In a robot hand's knuckle a small worm bends the joint. Design the toothed piece that it drives.

- Worm: module 0.3, one start, right-handed, 3 mm pitch diameter, 8.1 mm from the hinge axis on the gripping side.
- The mesh travels from −14° to 95°, counted on this piece from the gripping side toward the link.
- A 4 mm hexagon shaft, with a flat toward the gripping side, carries it between two webs 5.8 mm apart.
- On each side of the teeth, up to two 0.6 mm leads make a little more than one turn round the hub, one over the other.
- A 3 × 2 mm magnet sits at −65°, facing outward, for a sensor beyond it. Steel close to its sides would short its field.
- Worst load at the teeth: 230 N, when the motor tightens a grasp.
- Open to dust, greased.
- 1,800 a year.

At 8.1 mm from a 3 mm worm the pitch radius is 6.6 mm, which makes 44 teeth on a full wheel. Only 19 are kept, from −37° to 119°. That leaves more than two teeth beyond the mesh at each end of travel.

The teeth are 3.2 mm wide. One tooth under 230 N sees about 230 / (3.2 × 0.3 × 0.4) = 600 MPa at its root, so the piece is 42CrMo4, hobbed at the worm's 5.7° lead and hardened. More width would crowd the leads: 3.2 mm leaves 1.3 mm to each web, and a lead takes 1.2 where the two ends of its turn lie side by side.

The hub is 5.6 mm across and 5.7 mm long, with a broached hexagon of 4.08 mm. Away from the teeth the piece is a plain 10 mm drum. The magnet stands on the floor of a notch 3.1 mm from the axis. The notch is 5.1 mm wide and keeps 1.05 mm of air on each side of the magnet's outer half; below that its rounded corners close in to the magnet's foot.

CAD program (build123d, mm):

```python
"""Sector."""

from collections import namedtuple
from math import acos, atan2, cos, degrees, pi, radians, sin, sqrt, tan
from build123d import *

Bush = namedtuple("Bush", "name bore outer flange")
BUSH_4 = Bush("Bush 4", 4, 5.5, 7.5)
BUSH_L = 2.5
BUSH_SUNK = 0.3
END_PLAY = 0.04
EAR = 1.2  # thickness of ears and side walls
SIDE_PLAY = 0.2  # between an ear and the web inside it
HEX_TURN = 30
HEX_PLAY = 0.08
DRUM_HUB = 1.6


class Knuckle(namedtuple("Knuckle", "d ear half web shaft bush")):
    """Disc and ear diameters, half width over the ears, web thickness, and the shaft's width across flats."""

    ear_in = property(lambda k: k.half - EAR)
    web_out = property(lambda k: k.ear_in - SIDE_PLAY)
    web_in = property(lambda k: k.web_out - k.web)
    seat = property(lambda k: k.half + 0.05)
    flange = property(lambda k: k.seat + BUSH_L)
    end = property(lambda k: k.flange + END_PLAY)
    face = property(lambda k: k.flange + BUSH_SUNK)


K12 = Knuckle(12, 9.8, 5.5, 1.2, 4, BUSH_4)
FINE_MODULE, FINE_WORM_D, FINE_BACKLASH, PRESSURE = 0.3, 3, 0.02, 20
TEETH_SPAN, MAGNET_ANGLE = (-36, 117), -65  # on a sector, in degrees from the gripping side toward its link
Magnet = namedtuple("Magnet", "name d high")
RIM_MAGNET = Magnet("Rim magnet", 3, 2)
MAGNET_ROOM = 1.05
SLIP = 0.05


class Sector(namedtuple("Sector", "name teeth knuckle drum wide notch magnet", defaults=(RIM_MAGNET,))):
    """Teeth of the whole wheel, diameter and width of the drum that it shows at the back, and from the axis to the floor of its magnet's notch. Leads coil round its hubs."""

    pitch = property(lambda s: FINE_MODULE * s.teeth / 2)
    tip = property(lambda s: s.pitch + FINE_MODULE)
    apart = property(lambda s: s.pitch + FINE_WORM_D / 2)


SECTOR = Sector("Sector", 44, K12, 10, 3.2, 3.1)
X, Y, Z = Vector(1, 0, 0), Vector(0, 1, 0), Vector(0, 0, 1)
CUT = Mode.SUBTRACT


def outline(corners):
    """A polygon through (u, v); a third number rounds that corner."""
    points, edges, ends = [Vector(*c[:2]) for c in corners], [], []
    for k, corner in enumerate(corners):
        p, r = points[k], corner[2] if len(corner) > 2 else 0
        a, b = (points[k - 1] - p).normalized(), (points[(k + 1) % len(points)] - p).normalized()
        half = acos(max(-1, min(1, a.dot(b)))) / 2
        ends.append((p + a * (r / tan(half)), p + b * (r / tan(half))))
        if r:
            edges.append(Edge.make_three_point_arc(ends[-1][0], p + (a + b).normalized() * (r / sin(half) - r), ends[-1][1]))
    edges += [Edge.make_line(a[1], b[0]) for a, b in zip(ends, ends[1:] + ends[:1]) if (a[1] - b[0]).length > 1e-6]
    face = Face(Wire(edges))
    return Sketch([face if face.normal_at().Z > 0 else -face])


def hexagon_corners(flats, turn=HEX_TURN):
    return [polar(flats / sqrt(3), turn + 60 * k) for k in range(6)]


def hexagon(flats, turn=HEX_TURN):
    return outline(hexagon_corners(flats, turn))


def polar(r, angle):
    return r * cos(radians(angle)), r * sin(radians(angle))


def box(u0, u1, v0, v1, r=0):
    return outline([(u0, v0, r), (u1, v0, r), (u1, v1, r), (u0, v1, r)])


def ring(u, v, d):
    return Sketch([Face(Wire.make_circle(d / 2, Plane((u, v, 0))))])


def prism(sketch, axis, a, b, mode=Mode.ADD):
    """Extrudes a sketch from a to b: along x it is drawn in (y, z), along y in (x, z), along z in (x, y)."""
    plane, way = {"x": (Plane.YZ.offset(a), X), "y": (Plane.XZ.offset(-a), Y), "z": (Plane.XY.offset(a), Z)}[axis]
    extrude(plane * sketch, amount=abs(b - a), dir=way * (1 if b > a else -1), mode=mode)


FINE_ANGLE = round(degrees(atan2(FINE_MODULE, FINE_WORM_D)), 2)


def gear_outline(module, teeth, backlash, addendum):
    """Involute teeth; the middle of one lies on +x."""
    pitch = module * teeth / 2
    base = pitch * cos(radians(PRESSURE))
    involute = lambda r: tan(acos(min(1, base / r))) - acos(min(1, base / r))
    flank = [(r, degrees((pi * module / 2 - backlash) / (2 * pitch) + involute(pitch) - involute(r))) for r in (pitch - 1.25 * module, pitch, pitch + addendum * module)]
    with BuildSketch(mode=Mode.PRIVATE) as wheel:
        with BuildLine():
            for n in range(teeth):
                up, down, after = ([polar(r, 360 * m / teeth + way * a) for r, a in flank] for m, way in ((n, -1), (n, 1), (n + 1, -1)))
                ThreePointArc(*up), Line(up[-1], down[-1]), ThreePointArc(*down), Line(down[0], after[0])
        make_face()
    return wheel.sketch


def helical(sketch, pitch, wide, angle):
    twist = degrees(wide * tan(radians(angle)) / pitch)
    add(Solid.extrude_linear_with_rotation((Pos(0, 0, -wide / 2) * Rot(0, 0, -twist / 2) * sketch).face(), (0, 0, 0), (0, 0, wide), twist))


def sector_plan(s):
    """The drum, and a fan whose ends lie in two gaps between the teeth. The notch keeps the steel from short-circuiting the magnet"""
    step, half = 360 / s.teeth, s.magnet.d / 2 + MAGNET_ROOM
    first, last = ((round(a / step - 0.5) + 0.5) * step for a in TEETH_SPAN)
    notch = box(s.notch, 2 * s.tip, -half, half, MAGNET_ROOM).rotate(Axis.Z, MAGNET_ANGLE)
    return ring(0, 0, s.drum) + outline([(0, 0), *[polar(2 * s.tip, first + (last - first) * k / 3) for k in range(4)]]) - notch


s = SECTOR

k = s.knuckle
with BuildPart() as part:
    helical(gear_outline(FINE_MODULE, s.teeth, FINE_BACKLASH, 1), s.pitch, s.wide, FINE_ANGLE)
    prism(sector_plan(s), "z", -10, 10, Mode.INTERSECT)
    prism(ring(0, 0, k.shaft + DRUM_HUB), "z", SLIP - k.web_in, k.web_in - SLIP)
    prism(hexagon(k.shaft + HEX_PLAY), "z", -10, 10, CUT)

result = part.part
```
